- Job: the upper half of a six-armed aircraft's body. It closes the body against rain and helps to hold six arm sockets.
- Datum: body centre, z = 0 at the seam, x along one arm; arms every 60 degrees.
- Lower half: its rim at z = 0 is a circle of 126 mm radius, with six arm roots that taper to 38 mm wide and end open at 223 mm.
- Arm sockets: cones bonded into the roots, 32.7 mm across at 210 mm and 30.4 at 223.
- Dome: its gasket bears at z = 37, from 92 to 107 mm radius. Six M3 screws at 98 mm radius, at 30 degrees and every 60, reach nuts in a metal ring bonded under the top.
- A deck 180 mm across must pass in from above after the body is closed.
- A switch with a 7 mm bush, at 90 degrees, reachable from outside.
- A rubber cable sleeve, 3.4 mm across, at (124, 5).
- Load: 27 N of lift at 550 mm on each arm, shared with metal spars.
- 60 a year, used outdoors.

The skin is large, thin and hollow, and only 60 are needed a year. Vacuum forming needs one tool for that, and ABS forms and bonds well. A 3 mm sheet ends at about 2.6 mm. Sunlight makes bare ABS brittle, so the outside is painted white.

The shape has to leave the tool. Each root is 1 mm less than a half round, so its sides already lean about 3 degrees at the seam near the tip. Blends of 14 mm lead the roots into the body and keep the sheet from thinning in a sharp corner.

The top is flat at 37 mm out to 107 mm radius, which gives the gasket its full land. The hatch is 184 mm across and passes the deck with 2 mm all round.

Formed sheet varies, so the M3 screws get 4 mm holes. The switch sits in a 7.5 mm hole, square to the shoulder, on an axis that rises at 35 degrees. The cable hole is 3 mm, so it squeezes the 3.4 mm sleeve and keeps rain out.

The model, in CadQuery:

```python
"""Upper skin."""

import math
import cadquery as cq

ARMS = 6
ARM_STEP = 360 // ARMS
SKIN_WALL = 2.6
BODY_R = 126
DECK_LINE, SHOULDER_R, SHOULDER_DROP = 37, 54, 4  # the upper skin's flat top, and the arc that leads to it
ROOT_END, ROOT_TIP_R, ROOT_TAPER, ROOT_START, ROOT_BLEND = 223, 18, 0.09, 85, 14
SEAM_DRAFT = 1  # each half of a root is this much less than a half round, for draft
HATCH_R = 92
SWITCH_AZIMUTH, SWITCH_SLOPE, SWITCH_HOLE = 90, 35, 7.5
MAST_LEAD = (124, 5)
SLEEVE_HOLE = 3
DOME_SCREW_R = 98
DOME_SCREW_START = 30


def sin(a):
    return math.sin(math.radians(a))


def cos(a):
    return math.cos(math.radians(a))


def polar(r, a):
    return r * cos(a), r * sin(a)


def root_height(x):
    """Half the height of an arm root, x from the centre."""
    return ROOT_TIP_R + (ROOT_END - x) * ROOT_TAPER


def hull(inset):
    """The solid that the upper skin covers, with its seam at z = 0."""
    centre, reach = BODY_R - SHOULDER_R, DECK_LINE + SHOULDER_DROP - inset
    flat = centre + math.sqrt(max((SHOULDER_R - inset) ** 2 - reach ** 2, 0))
    end = ROOT_END + inset
    top, bottom = reach - SHOULDER_DROP, -reach - SHOULDER_DROP
    body = (
        cq.Workplane("XZ")
        .moveTo(flat, top)
        .threePointArc((BODY_R - inset, -SHOULDER_DROP), (flat, bottom))
        .lineTo(0, bottom)
        .lineTo(0, top)
        .close()
        .revolve(360, (0, 0), (0, 1))
        .rotate((0, 0, 0), (0, 0, 1), ARM_STEP / 2)
    )
    start_r, end_r = (root_height(x) + SEAM_DRAFT - inset for x in (ROOT_START, end))
    root = (
        cq.Workplane("XY", origin=(0, 0, -SEAM_DRAFT))
        .polyline([(ROOT_START, 0), (end, 0), (end, end_r), (ROOT_START, start_r)])
        .close()
        .revolve(360, (0, 0), (1, 0))
    )
    for k in range(ARMS):
        body = body.union(root.rotate((0, 0, 0), (0, 0, 1), k * ARM_STEP))
    body = body.edges("%BSPLINE").fillet(ROOT_BLEND + inset)
    upper = cq.Workplane("XY").box(3 * ROOT_END, 3 * ROOT_END, ROOT_END, centered=(True, True, False))
    return body.intersect(upper)


def on_skin(azimuth, slope):
    """A plane on the outside of the skin, between two arms, its normal outward and slope degrees off the level."""
    origin = (*polar(BODY_R - SHOULDER_R + SHOULDER_R * cos(slope), azimuth), SHOULDER_R * sin(slope) - SHOULDER_DROP)
    return cq.Plane(origin, xDir=(*polar(1, azimuth + 90), 0), normal=(*polar(cos(slope), azimuth), sin(slope)))


SWITCH_SEAT = on_skin(SWITCH_AZIMUTH, SWITCH_SLOPE)
DOME_SCREWS = [polar(DOME_SCREW_R, DOME_SCREW_START + k * ARM_STEP) for k in range(ARMS)]
SKIN_CLEAR = 4  # screws pass a formed skin with room to spare

openings = (
    cq.Workplane("XY")
    .circle(HATCH_R)
    .extrude(DECK_LINE)
    .pushPoints(DOME_SCREWS)
    .circle(SKIN_CLEAR / 2)
    .extrude(DECK_LINE)
    .pushPoints([MAST_LEAD])
    .circle(SLEEVE_HOLE / 2)
    .extrude(DECK_LINE)
)
switch_hole = cq.Workplane(SWITCH_SEAT).circle(SWITCH_HOLE / 2).extrude(2 * SKIN_WALL, both=True)

result = hull(0).cut(hull(SKIN_WALL)).cut(openings).cut(switch_hole)
```
